The motor drive of a benchtop paint mixer is a bought inverter with open cooling slots in its top. It needs a cover that keeps drips and splashes out of them and lets the warm air go. Heights are from the inverter's bottom edge, depths from its back.

- The case is 100 mm wide, 146 mm high and 113 mm deep; its keypad's face is at 119 mm and must stay open to the user.
- Eleven slots, each 4 × 44 mm, run up through the case.
- A mounting foot, 4 mm thick, rises from the back edge of the case's top to 161 mm. The inverter has four 5.5 mm holes, 76 mm apart, at heights of 8 and 155 mm.
- A flat steel arm behind the inverter carries it by the lower two holes. It ends at a height of 17 mm, and turns forward 56 mm right of the inverter's centre line, with an inside radius of 6.5 mm.
- The cover's back is clamped between inverter and arm. The inverter weighs 1.1 kg.
- Build rate is 400 a year.

Drips come from above and warm air rises, so the slots need a roof that stands clear of them, with an open front. One piece of 1.9 mm DC01 sheet, laser-cut, bent three times and powder coated, gives back, roof and two short skirts without a press tool.

The roof's underside is 19 mm above the case. With 106 mm between the skirts, the front opening is about 2,030 mm², slightly more than the slots' 11 × 4 × 44 = 1,940 mm². The roof reaches 5 mm past the case's front and stops just short of the keypad's face.

The skirts hang 10 mm below the case's top, with 3 mm of air on each side, so drips fall outside it. They start 2 mm ahead of the rear bend, which keeps the bends from meeting at the corners.

The back is 100 mm wide, so it ends about where the arm's bend begins, and its four 5.5 mm holes match the inverter's. If it alone held the inverter upright, it would see 11 N × 57 mm / 60 mm³ = 10 MPa.

CAD program (FreeCAD, mm):

```python
"""Hood."""

import FreeCAD as App
import Part
from FreeCAD import Vector

CLEAR = {4: 4.5, 5: 5.5, 6: 6.6, 8: 9, 10: 11}
INV_W = 100
INV_H = 146
INV_SCREWS = [(x, z) for z in (8, INV_H + 9) for x in (-38, 38)]  # through holes in the heat sink's foot
HOOD_T, HOOD_W, HOOD_H, HOOD_D, SKIRT, SKIRT_RAKE, HOOD_RELIEF = 1.9, 110, 167, 120, 31, 5, 2


def strip(outer, inner, thickness, radius, at_bend):
    """Bent strip, from the boxes outside and inside it and its inside radius."""
    outer = outer.makeFillet(radius + thickness, [e for e in outer.Edges if at_bend(e.CenterOfMass)])
    inner = inner.makeFillet(radius, [e for e in inner.Edges if at_bend(e.CenterOfMass)])
    return outer.cut(inner)


SKIRT_BACK = HOOD_T + HOOD_RELIEF

front = HOOD_T - HOOD_D
bend_z = HOOD_H - 1.5 * HOOD_T  # the top edges of both boxes lie above this

# roof and back
corner = Vector(-INV_W / 2, front, 0)
back = strip(
    Part.makeBox(INV_W, HOOD_D, HOOD_H, corner),
    Part.makeBox(INV_W, HOOD_D - HOOD_T, HOOD_H - HOOD_T, corner),
    HOOD_T,
    HOOD_T,
    lambda c: c.z > bend_z and c.y > -HOOD_T / 2,
)

# roof and skirts
length = -front - SKIRT_BACK
sides = strip(
    Part.makeBox(HOOD_W, length, SKIRT, Vector(-HOOD_W / 2, front, HOOD_H - SKIRT)),
    Part.makeBox(HOOD_W - 2 * HOOD_T, length, SKIRT - HOOD_T, Vector(HOOD_T - HOOD_W / 2, front, HOOD_H - SKIRT)),
    HOOD_T,
    HOOD_T,
    lambda c: c.z > bend_z and abs(c.x) > HOOD_W / 2 - 1.5 * HOOD_T,
)
hood = back.fuse(sides).removeSplitter()

# raked front of the skirts
rake = Part.Face(Part.makePolygon([
    Vector(-HOOD_W, front, HOOD_H - 2 * HOOD_T),
    Vector(-HOOD_W, front, HOOD_H - SKIRT),
    Vector(-HOOD_W, front + SKIRT_RAKE, HOOD_H - SKIRT),
    Vector(-HOOD_W, front, HOOD_H - 2 * HOOD_T),
])).extrude(Vector(2 * HOOD_W, 0, 0))
hood = hood.cut(rake)

for x, z in INV_SCREWS:
    hood = hood.cut(Part.makeCylinder(CLEAR[5] / 2, HOOD_T, Vector(x, 0, z), Vector(0, 1, 0)))

result = hood.removeSplitter()
Part.show(result)
```
